- Closes the top of a pool robot's debris basket, and is what the owner lifts the basket by. It must come off entirely for rinsing.
- Datum: basket centre, top of its rim z = 0; mm.
- Basket: rim 160 x 77 outside, corner radius 11; mouth 150 x 67, walls leaning in 1 degree downward.
- Each end wall (x ±75), 2 thick, has a window 16 wide and 8 high, with its upper edge at z -13.5.
- The rim sits in a recess of 161 x 78. Ribs of the robot's own cover come down to z 2.3 at x ±64.
- Load: a full wet basket, about 15 N, with wet fingers.
- Debris space matters: keep intrusion into the basket small.
- Chlorinated water. Yearly need 30,000.

Anything that stands up would hit the cover's ribs, so the grip has to be sunk. Two finger wells, each 56 x 19 and 16 deep, leave a bar 12 wide between them. Together they take about 0.04 litres of the basket.

The lid is polypropylene, which withstands chlorine and repeated bending. Its 2 thick plate matches the rim at 160 x 77. A skirt 5 deep drops into the mouth with about 0.2 of play and centres it.

At each end a clip 20 wide reaches down to the window. Its barb is 13 wide and catches 0.8 behind the upper edge. Pressing it in through the window frees it. That bends the arm by 0.8 over 13.7, a strain of about 1.3 % (1.5 x 2.1 x 0.8 / 13.7²), easy for this plastic. The barbs' backs need one slide at each end of the mould; the wells are formed by the cavity.

CAD program (FreeCAD, mm):

```python
"""Basket lid. It shuts the basket and carries it by the bar between two finger wells. Its clips are pressed in from outside, and the whole mouth lies open. Its underside is at z = 0."""

import math
import FreeCAD as App
import Part
from FreeCAD import Vector

DRAFT = 1
SHUT_OFF = 3
BASKET_W = 154
BASKET_L = 71
BASKET_WALL = 2
BASKET_R = 8
BASKET_LIP = 3
BASKET_SEAT = 178.5
BASKET_TOP = BASKET_SEAT + BASKET_WALL
GRIP_W, GRIP_H, GRIP_WELL, PLUG_SKIRT = 12, 16, (56, 19), 5
CLIP_W, CLIP_T, CLIP_BARB, CLIP_CATCH_Z, CLIP_WINDOW = 20, 1.8, 0.8, 167, (16, 8)
CLIP_BARB_W, CLIP_CATCH = CLIP_WINDOW[0] - 3, CLIP_CATCH_Z - 0.2 - BASKET_TOP


def tan(degrees):
    return math.tan(math.radians(degrees))


def centred(w, h, r=0):
    """The outline (x0, x1, y0, y1, r) of an oblong about the origin."""
    return -w / 2, w / 2, -h / 2, h / 2, r


def oblong(outline, z, inset=0.0):
    """The wire of an outline at height z, moved in by inset."""
    x0, x1, y0, y1, r = outline
    x0, x1, y0, y1 = x0 + inset, x1 - inset, y0 + inset, y1 - inset
    if not r:
        return Part.makePolygon([Vector(x0, y0, z), Vector(x1, y0, z), Vector(x1, y1, z), Vector(x0, y1, z), Vector(x0, y0, z)])
    r -= inset
    up = Vector(0, 0, 1)
    return Part.Wire([
        Part.makeLine(Vector(x0 + r, y0, z), Vector(x1 - r, y0, z)),
        Part.makeCircle(r, Vector(x1 - r, y0 + r, z), up, 270, 360),
        Part.makeLine(Vector(x1, y0 + r, z), Vector(x1, y1 - r, z)),
        Part.makeCircle(r, Vector(x1 - r, y1 - r, z), up, 0, 90),
        Part.makeLine(Vector(x1 - r, y1, z), Vector(x0 + r, y1, z)),
        Part.makeCircle(r, Vector(x0 + r, y1 - r, z), up, 90, 180),
        Part.makeLine(Vector(x0, y1 - r, z), Vector(x0, y0 + r, z)),
        Part.makeCircle(r, Vector(x0 + r, y0 + r, z), up, 180, 270),
    ])


def drafted(outline, wide, narrow, draft=DRAFT):
    """Extrudes an outline from height wide to height narrow, leaning in by the draft."""
    inset = abs(narrow - wide) * tan(draft)
    return Part.makeLoft([oblong(outline, wide), oblong(outline, narrow, inset)], True, True)


def straight(outline, z0, z1):
    return Part.Face(oblong(outline, z0)).extrude(Vector(0, 0, z1 - z0))


def basket_outline(inset=0.0):
    return centred(BASKET_W - 2 * inset, BASKET_L - 2 * inset, BASKET_R - inset)


def both_ends(shape):
    return [shape, shape.rotated(Vector(0, 0, 0), Vector(0, 0, 1), 180)]


def both_wells(shape):
    y = (GRIP_W + GRIP_WELL[1]) / 2
    return [shape.translated(Vector(0, -y, 0)), shape.translated(Vector(0, y, 0))]


face, catch = BASKET_W / 2 - BASKET_WALL - 0.1, CLIP_CATCH
end, wall_at_catch = catch - CLIP_WINDOW[1] - 1.5, face + catch * tan(DRAFT)
clip = drafted((face - CLIP_T - 0.5, face, -CLIP_W / 2, CLIP_W / 2, 0), 0, end)
nose = wall_at_catch + 0.1 + CLIP_BARB
barb = [(wall_at_catch - 0.5, catch), (nose, catch), (nose, catch - 2.5), (wall_at_catch - 0.5, catch - 7)]
barb = Part.makePolygon([Vector(x, -CLIP_BARB_W / 2, z) for x, z in barb + barb[:1]])
clip = clip.fuse(Part.Face(barb).extrude(Vector(0, CLIP_BARB_W, 0))).removeSplitter()

lid = straight(basket_outline(-BASKET_LIP), 0, BASKET_WALL)
lid = lid.fuse(drafted(basket_outline(BASKET_WALL + 0.2), 0, -PLUG_SKIRT, 3)).removeSplitter()
lid = lid.cut(drafted(basket_outline(BASKET_WALL + 1.9), -PLUG_SKIRT, 0))
slot = drafted((face - 4, face + 2, -CLIP_W / 2 - 2, CLIP_W / 2 + 2, 0), -PLUG_SKIRT, 0, SHUT_OFF)
lid = lid.cut(both_ends(slot)).removeSplitter()
lid = lid.fuse(both_ends(clip)).removeSplitter()
well = drafted(centred(GRIP_WELL[0] + 2 * BASKET_WALL, GRIP_WELL[1] + 2 * BASKET_WALL, 7), 0, -GRIP_H)
lid = lid.fuse(both_wells(well)).removeSplitter()
lid = lid.cut(both_wells(drafted(centred(*GRIP_WELL, 5), BASKET_WALL, BASKET_WALL - GRIP_H)))

result = lid.removeSplitter()
Part.show(result)
```
